A hub motor's fixed axle must be locked into its carrier so that it can neither turn nor work loose. The axle is 16 mm in diameter with two flats 13 mm apart, and lies in a slot open at the bottom of an aluminium block. Its lower flat stands 0.5 mm below the block's underside. The block is 36 mm long along the axle. It has four M6 threads, 18 mm apart along the axle and 30 mm apart across it, centred on it, for screws tightened to 5 N·m. The motor's peak torque is 12 N·m. Below the block the part moves in a notch of the frame, 54 mm wide across the axle. We need 400 a year, two for each robot, for use indoors.

The part bridges the slot and presses on the flat, so bending sets its thickness. At 5 N·m each M6 screw pulls about 5 / (0.2 x 0.006) = 4.2 kN, or 8.3 kN a row. The flat is 9.3 mm wide, so the moment in the middle is 8.3 kN x (15 - 2.3) mm = 106 N·m. Across 36 x 10 mm that gives 176 MPa, inside the 235 MPa yield of S235. At 8 mm it would be 275 MPa and the plate would stay bent.

To turn, the axle would have to rock over the flat's edge, 4.7 mm off centre. 12 N·m makes 2.6 kN there, far below the 16.7 kN clamping force.

So it is a flat 10 mm steel plate, 36 x 46 mm, laser cut with four 6.6 mm holes and zinc plated. The 46 mm leaves 4 mm a side in the notch.

The model, in CadQuery:

```python
"""Axle clamp."""

import cadquery as cq

SLIDER_W = 36
CLAMP_T, CLAMP_L, CLAMP_SCREWS = 10, 46, (18, 30)  # its screws are tightened to 5 N m

result = (
    cq.Workplane("XY")
    .box(SLIDER_W, CLAMP_L, CLAMP_T, centered=(True, True, False))
    .edges("|Z")
    .fillet(4)
    .faces(">Z")
    .workplane()
    .rarray(*CLAMP_SCREWS, 2, 2)
    .hole(6.6)
)
```
